Between the electronics bay and the tank bay of a small unmanned helicopter stands a partition that also supports the removable nose skin from inside; 20 are made a year. With heights from the ground, the skin's inside is an oval about 666 mm wide at 670 mm and 1,049 mm high at its top, a cross member's top lies at 444 mm, and two frame posts offer M6 bolts 175 mm either side of the centreline, at 490 and 675 mm. It is lowered in over two sloping stays, 3 mm thick, which pass 189 mm either side with their tops at 740 mm, and it has to pass a cable loom with a 70 mm grommet on the centreline at 690 mm and hold a 25 g antenna near the top.

The partition is large and lightly loaded, so what counts is stiffness for its weight, and an edge that won't cut into a plastic skin. Plywood of 6 mm weighs about 1.3 kg. Aluminium of 2 mm would weigh 1.8 kg and have only a third of the bending stiffness.

It is one laser-cut sheet, painted against damp. The outline follows the skin's inside with 0.1 mm to spare, so the nose rests on it all round but still slides off. The lower edge is straight at 458 mm, 14 mm above the cross member.

Two slots, 5 mm wide, run from that edge up to 744 mm, so the sheet can be lowered over the stays with 1 mm of air on each side. Four 6.6 mm holes match the posts and leave 8 mm of wood beside the slots. Above the loom hole the sheet is plain, with room to bond the antenna.

The part in CadQuery (millimetres):

```python
"""Bulkhead, lying flat: x is to starboard of the centreline, y is the height from the ground, and z runs aft through the sheet."""

import math
import cadquery as cq

TUBE = 25
RAIL_Y = 175
CROSS_X = (-412.5, -210, 130, 262.5, 505)
STAY_T = 3
SHELF_RAIL_Z = 722
WALL = 3
GLUE = 0.2
DRAFT = 3  # each half leans away from the centre seam
POD = [(-1030, 670, 684, 6, 677, 2.0, 2.0, 0), (-1020, 612, 748, 62, 677, 2.0, 2.0, 0), (-990, 555, 812, 120, 675, 2.1, 2.0, 0),
       (-930, 499, 884, 185, 672, 2.2, 2.1, 0), (-850, 464, 941, 238, 670, 2.4, 2.2, 0), (-720, 436, 996, 287, 670, 2.5, 2.3, 0),
       (-560, 416, 1035, 320, 670, 2.6, 2.4, 0), (-400, 407, 1052, 336, 670, 2.7, 2.5, 0), (-290, 405, 1056, 340, 670, 2.7, 2.5, 25),
       (-170, 404, 1058, 342, 670, 2.7, 2.5, 82), (0, 402, 1058, 340, 670, 2.7, 2.5, 112), (160, 396, 1052, 332, 665, 2.7, 2.5, 94),
       (300, 384, 1040, 320, 655, 2.6, 2.4, 50), (460, 359, 1020, 298, 630, 2.5, 2.3, 10), (620, 345, 992, 266, 595, 2.4, 2.2, 0),
       (780, 347, 944, 225, 560, 2.3, 2.1, 0), (940, 366, 836, 175, 535, 2.2, 2.0, 0), (1100, 404, 703, 118, 518, 2.1, 2.0, 0),
       (1220, 448, 592, 66, 510, 2.0, 2.0, 0), (1275, 480, 536, 30, 507, 2.0, 2.0, 0), (1290, 499, 513, 8, 506, 2.0, 2.0, 0)]
DOME_W = 205
BLISTER = (165, 850, 125, 80, 11)  # a bulge on each side of the skin: x, z, half length, half height, rise
PLY = 6
HALF = TUBE / 2
BULKHEAD_X = CROSS_X[0] + HALF
X = cq.Vector(1, 0, 0)


def pod_row(u):
    """The row at u, from 0 at the nose to the last row's number at the tail, on a smooth curve through the rows."""
    k = min(int(u), len(POD) - 2)
    t, before, after = u - k, max(k - 1, 0), min(k + 2, len(POD) - 1)
    row = []
    for a, b, c, d in zip(POD[before], POD[k], POD[k + 1], POD[after]):
        start, end = (c - a) / (k + 1 - before), (d - b) / (after - k)
        row.append(b + t * start + t * t * (3 * (c - b) - 2 * start - end) + t ** 3 * (2 * (b - c) + start + end))
    return row


def pod_point(u, turn):
    """The skin at row u; turn runs from the belly (0) up the left side to the back (pi)."""
    x, belly, back, half, mid, below, above, dome = pod_row(u)
    up, out, lean = -math.cos(turn), -math.sin(turn), math.tan(math.radians(DRAFT))
    power, high = (above, back - mid) if up > 0 else (below, mid - belly)
    r = (abs(up) ** power + abs(out) ** power) ** (-1 / power)
    y = half * r * out
    z = mid + r * up * (high - lean * half) + up * lean * (half - abs(y))
    z += max(dome, 0) * math.exp(-(y / DOME_W) ** 4) * min(1, 4 * max(up, 0)) ** 2
    bx, bz, length, height, rise = BLISTER
    return cq.Vector(x, y + math.copysign(rise, y) * math.exp(-((x - bx) / length) ** 4 - ((z - bz) / height) ** 4), z)


def under(u, turn, depth):
    """The point that lies `depth` under the skin."""
    along = pod_point(u + 0.005, turn) - pod_point(u - 0.005, turn)
    round_ = pod_point(u, turn + 0.005) - pod_point(u, turn - 0.005)
    return pod_point(u, turn) - along.cross(round_).normalized() * depth


def lofted(stations, depth, count, seam):
    """The solid inside the skin, `depth` under it, through one closed section at each station. Each section begins at `seam`, as a share of a full turn."""
    sections = []
    for u in stations:
        points = [under(u, math.tau * (k / count + seam), depth) for k in range(count)]
        if u in (stations[0], stations[-1]):  # flat ends
            middle = sum(p.x for p in points) / count
            points = [p - X * (p.x - middle) for p in points]
        edge = cq.Edge.makeSpline(points, periodic=True, parameters=list(range(count + 1)))
        sections.append(cq.Wire.assembleEdges([edge]))
    return cq.Solid.makeLoft(sections)


def pod(depth=0):
    fine = [k / 50 for k in range(50 * (len(POD) - 1) + 1)]
    run = [0]
    for a, b in zip(fine, fine[1:]):
        run.append(run[-1] + (pod_point(b, 0) - pod_point(a, 0)).Length)
    steps = [0, 0.5, 1, 1.5, *range(2, 55), 54.5, 55, 55.5]  # even along the belly, and closer at the tips
    stations = [max(u for u, length in zip(fine, run) if length <= run[-1] * k / 56) for k in steps]
    return lofted(stations + fine[-1:], depth, 48, 0.75)


def girth(x):
    """The room inside the pod at x, less 0.1 of play; its y and z become the sketch's x and y."""
    cut = cq.Face.makePlane(4000, 4000, basePnt=(x, 0, 0), dir=(1, 0, 0))
    section = pod(WALL + GLUE / 2).intersect(cut).Faces()[0]
    return cq.Plane.named("YZ", origin=(x, 0, 0)).toLocalCoords(section)


BULKHEAD_HOLES = [(y, z) for y in (-RAIL_Y, RAIL_Y) for z in (490, 675)]
LOOM_HOLE = (0, 690, 70)  # y, z, diameter

sheet = cq.Face.makeFromWires(
    cq.Wire.makePolygon([cq.Vector(-400, 458, 0), cq.Vector(400, 458, 0), cq.Vector(400, 1200, 0), cq.Vector(-400, 1200, 0)], close=True)
)
profile = girth(BULKHEAD_X).intersect(sheet).Faces()[0]

bulkhead = (
    cq.Workplane("XY", obj=cq.Solid.extrudeLinear(profile, cq.Vector(0, 0, PLY)))
    .pushPoints([LOOM_HOLE[:2]])
    .circle(LOOM_HOLE[2] / 2)
    .cutBlind(PLY)
    # it is lowered over the stays
    .pushPoints([(side * (RAIL_Y + HALF + STAY_T / 2), SHELF_RAIL_Z + 22 - 300 / 2) for side in (-1, 1)])
    .rect(STAY_T + 2, 300)
    .cutBlind(PLY)
    .pushPoints(BULKHEAD_HOLES)
    .circle(6.6 / 2)
    .cutBlind(PLY)
)

result = bulkhead
```
